The front ring of a toy searchlight holds its window and reflector, and comes off by hand for a new bulb. The three should come away together. Datum: the window's front face; depths run backward.
- Window 39.4 across and 0.5 thick; behind it the reflector's rim, 39.8 across and 0.4 thick.
- The lamp's drum is 39.6 outside, its rim at depth 1.0. Two opposite L slots in its wall run round from depth 3.75 to 4.75; their entries are 3.4 wide. A 44 degree turn locks.
- Two pips stand 0.6 proud behind the drum's rim. When locked they are 32.5 degrees round from the slots' catching points.
- The ring passes between arms 44 mm apart.
- It should look riveted, and bright. Handled by children; 10,000 a year.

Brass 0.4 mm thick draws well and takes nickel. The ring is drawn from a round blank and restruck with two beads and 37 dummy rivets, then pierced to a 32 mm opening.

The skirt is 40.2 mm inside, 0.3 clear of the drum all round, and 5.5 deep. Slits free a lug 2.4 wide on each side. Once window and reflector are in, the lugs are folded inward at depth 3.9. They reach to 18.65 mm radius, so neither disc can fall out, and the same lugs are the bayonet: they enter the L slots and lock with 0.15 to spare.

Two 2.4 mm holes, 32.5 degrees round from the lugs, take the pips with a click. The last 1.2 mm of the skirt flares at 20 degrees to ride over them. That makes the ring 41.9 across, 1 mm clear of each arm.

The part in FreeCAD (millimetres):

```python
"""Bezel. Its lugs are folded in behind window and reflector, so that the three come off as one."""

from math import radians, sqrt, tan

import FreeCAD as App
import Part
from FreeCAD import Vector

BRASS, BEZEL_BORE, SKIRT, BEZEL_OPENING, DOTS, DOT_R = 0.4, 40.2, 5.5, 32, 37, 18.1
CATCH_W = 2.4
CATCH_Z = -3.9
CATCH_SLIT = 0.5
LOCKED = -22
PIP_AT = 10.5
PIP_HOLE = 2.4
PIP_Z = -1.6
FLARE_L = 1.2
FLARE_ANGLE = 20

ORIGIN, Z_AXIS = Vector(0, 0, 0), Vector(0, 0, 1)


def bezel_form(grow):
    """The inside of the bezel, or with grow its outside: two beads, and dummy rivets between them. It bears on the window at z = 0."""
    r, bead, flare = BEZEL_BORE / 2, 0.45, FLARE_L * tan(radians(FLARE_ANGLE))
    outer, inner = r - bead, BEZEL_OPENING / 2 + 0.3
    outer_half = sqrt((bead + grow) ** 2 - (0.1 + grow) ** 2)
    inner_half = sqrt((0.8 + grow) ** 2 - (bead + grow) ** 2)
    rivet = Part.makeSphere(0.58 + grow)
    rivet.translate(Vector(DOT_R, 0, -0.25))
    rivets = [
        rivet.rotated(ORIGIN, Z_AXIS, 90 - LOCKED + i * 360 / DOTS) for i in range(DOTS)
    ]

    bottom = Vector(0, 0, -SKIRT)
    outer_start = Vector(r + grow, 0, -0.1)
    outer_end = Vector(outer - outer_half, 0, grow)
    inner_start = Vector(inner + inner_half, 0, grow)
    inner_end = Vector(inner - inner_half, 0, grow)
    profile = Part.Wire([
        Part.makePolygon([
            bottom,
            Vector(r + grow + flare, 0, -SKIRT),
            Vector(r + grow, 0, FLARE_L - SKIRT),
            outer_start,
        ]),
        Part.Arc(outer_start, Vector(outer, 0, bead + grow - 0.1), outer_end).toShape(),
        Part.LineSegment(outer_end, inner_start).toShape(),
        Part.Arc(inner_start, Vector(inner, 0, 0.8 + grow - bead), inner_end).toShape(),
        Part.makePolygon([inner_end, Vector(0, 0, grow), bottom]),
    ])
    form = Part.Face(profile).revolve(ORIGIN, Z_AXIS, 360)
    # the seam lies between two rivets, clear of lugs and pip holes
    form = form.rotated(ORIGIN, Z_AXIS, 90 - LOCKED + 180 / DOTS)
    return form.multiFuse(rivets)


r, root, z = (BEZEL_BORE + BRASS) / 2, CATCH_Z + BRASS, CATCH_Z - BRASS / 2
tip, bend = r - SKIRT - CATCH_Z - BRASS / 8, 1.5 * BRASS
bend_centre = Vector(0, r - bend, z + bend)
diagonal = Vector(0, sqrt(0.5), -sqrt(0.5))
top_inside = Vector(0, r - BRASS / 2, root + BRASS)
outside_start = Vector(0, r + BRASS / 2, z + bend)
outside_end = Vector(0, r - bend, z - BRASS / 2)
inside_start = Vector(0, r - bend, z + BRASS / 2)
inside_end = Vector(0, r - BRASS / 2, z + bend)
lug_profile = Part.Wire([
    Part.makePolygon([top_inside, Vector(0, r + BRASS / 2, root + BRASS), outside_start]),
    Part.Arc(
        outside_start, bend_centre + diagonal * (bend + BRASS / 2), outside_end
    ).toShape(),
    Part.makePolygon([
        outside_end,
        Vector(0, tip, z - BRASS / 2),
        Vector(0, tip, z + BRASS / 2),
        inside_start,
    ]),
    Part.Arc(
        inside_start, bend_centre + diagonal * (bend - BRASS / 2), inside_end
    ).toShape(),
    Part.LineSegment(inside_end, top_inside).toShape(),
])
lugs = Part.Face(lug_profile).revolve(ORIGIN, Z_AXIS, 360).common(
    Part.makeBox(
        2 * BEZEL_BORE, CATCH_W, 2 * SKIRT, Vector(-BEZEL_BORE, -CATCH_W / 2, -SKIRT)
    )
)

opening = Part.makeCylinder(BEZEL_OPENING / 2, 4 * SKIRT, Vector(0, 0, -2 * SKIRT))
pip_hole = Part.makeCylinder(
    PIP_HOLE / 2, 2 * BEZEL_BORE, Vector(-BEZEL_BORE, 0, PIP_Z), Vector(1, 0, 0)
).rotated(ORIGIN, Z_AXIS, PIP_AT - LOCKED)

# room for the lugs, with a slit on either side of each
gap_w = CATCH_W + 2 * CATCH_SLIT
gap = Part.makeBox(
    2 * BEZEL_BORE, gap_w, SKIRT, Vector(-BEZEL_BORE, -gap_w / 2, root + BRASS - SKIRT)
)

bezel = bezel_form(BRASS).cut(bezel_form(0)).cut(opening).cut(pip_hole).cut(gap)
bezel = bezel.multiFuse(lugs.Solids)

result = bezel
Part.show(result)
```
